An encoder readhead must hang beside a magnetic tape, 0.6 mm off it, from the side of a moving carriage. Take distances out from the carriage's side face, x from the midpoint of its two M3 threads, and heights from the bed. Those threads are 13 mm apart at height 65, 6 mm deep, in a face that starts at height 59. Below it, in the same plane, runs the fixed base wall, up to height 57.5, with the tape 1.4 mm proud of it up to height 44.5. The readhead's top is at height 46, from 2 to 16 mm out, with M3 threads at x ±14, 6 mm out. Two leads cross the front and are held by a clip with an M3 screw at x 3.5, height 60.5. Build 500 a year.

The readhead needs a stiff arm from a face that starts 13 mm above it. A solid block of 38 × 16 × 23 mm does this; milled from 6061-T6 bar, it needs no tooling at 500 a year.

The upper 10 mm bears on the carriage. Below height 59 the back is cut away 2 mm, so the block clears the base wall as it travels. The readhead's screws come down through 3.4 mm holes, which give about 0.2 mm each way to set the gap on a shim.

The two fixing screws sit in bores 9 mm deep, which keeps their heads out of the way of the leads. The 7 mm left under the heads gives an M3 × 12 screw 5 mm of thread in the carriage. The front has its own M3 thread for the clip. The outer upright edges are chamfered 2 mm where the leads bend round them.

CAD program (FreeCAD, mm):

```python
"""Readhead block. y = 0 bears on the carriage, z = 0 on the readhead."""

import math
import FreeCAD as App
import Part
from FreeCAD import Vector

BASE_W = 84
DECK_Z = 59
SIDE_DEPTH = 6
SCALE, SCALE_Z, READ_GAP = (762, 1.4, 10), 39.5, 0.6
READHEAD = (46, 14, 13)
HOLDER, HOLDER_X, HOLDER_CHAMFER = (38, 16, 23), 2, 2
HOLDER_SCREW_X, HOLDER_SCREW_Z, HOLDER_BORE = 6.5, 65, (6, 9)
READ_SCREW_X, READ_SCREW_Y, READ_BORE = 14, 48, (6.5, 8)
HOLDER_Z = SCALE_Z + READHEAD[2] / 2
READ_Y = BASE_W / 2 + SCALE[1] + READ_GAP
CLIP_X = 5.5
CLIP_Z = 60.5
SIDES = (-1, 1)
PITCH = {3: 0.5, 4: 0.7, 6: 1, 8: 1}  # M8 is fine
CLEAR = {3: 3.4, 4: 4.5}


def facing(at, normal):
    """The place of a hole's mouth or of a screw's head, with its z out of the face."""
    return App.Placement(Vector(*at), App.Rotation(Vector(0, 0, 1), Vector(*normal)))


def drilled(d, depth):
    """A blind hole down from z = 0, with the drill's point."""
    point = d / 2 / math.tan(math.radians(59))
    hole = Part.makeCylinder(d / 2, depth, Vector(0, 0, -depth))
    return hole.fuse(Part.makeCone(0, d / 2, point, Vector(0, 0, -depth - point)))


def tap_drill_depth(m, depth):
    return depth + 2 * PITCH[m]


def tapped(m, depth):
    """A blind metric thread down from z = 0, over its core hole."""
    thread = Part.makeCylinder(m / 2, depth, Vector(0, 0, -depth))
    return thread.fuse(drilled(m - PITCH[m], tap_drill_depth(m, depth))).removeSplitter()


def counterbored(d, bore, depth):
    """A screw hole down from z = 0, with a bore (diameter, depth) for the head."""
    hole = Part.makeCylinder(d / 2, depth, Vector(0, 0, -depth))
    head = Part.makeCylinder(bore[0] / 2, bore[1], Vector(0, 0, -bore[1]))
    return hole.fuse(head).removeSplitter()


HOLDER_SCREWS = [(HOLDER_X + e * HOLDER_SCREW_X, HOLDER_SCREW_Z) for e in SIDES]

length, depth, height = HOLDER
plan = Part.makePolygon([
    Vector(-length / 2, 0, 0),
    Vector(-length / 2, -depth + HOLDER_CHAMFER, 0),
    Vector(-length / 2 + HOLDER_CHAMFER, -depth, 0),
    Vector(length / 2 - HOLDER_CHAMFER, -depth, 0),
    Vector(length / 2, -depth + HOLDER_CHAMFER, 0),
    Vector(length / 2, 0, 0),
    Vector(-length / 2, 0, 0),
])
block = Part.Face(plan).extrude(Vector(0, 0, height))

step = READ_Y - BASE_W / 2
block = block.cut(Part.makeBox(length, step, DECK_Z - HOLDER_Z, Vector(-length / 2, -step, 0)))

for e in SIDES:
    place = facing((e * READ_SCREW_X, BASE_W / 2 - READ_SCREW_Y, height), (0, 0, 1))
    hole = counterbored(CLEAR[3], READ_BORE, height + 1)
    block = block.cut(hole.transformed(place.toMatrix()))

for x, z in HOLDER_SCREWS:
    place = facing((x - HOLDER_X, -depth, z - HOLDER_Z), (0, -1, 0))
    hole = counterbored(CLEAR[3], HOLDER_BORE, depth + 1)
    block = block.cut(hole.transformed(place.toMatrix()))

place = facing((CLIP_X - HOLDER_X, -depth, CLIP_Z - HOLDER_Z), (0, -1, 0))
block = block.cut(tapped(3, SIDE_DEPTH).transformed(place.toMatrix()))

result = block.removeSplitter()
Part.show(result)
```
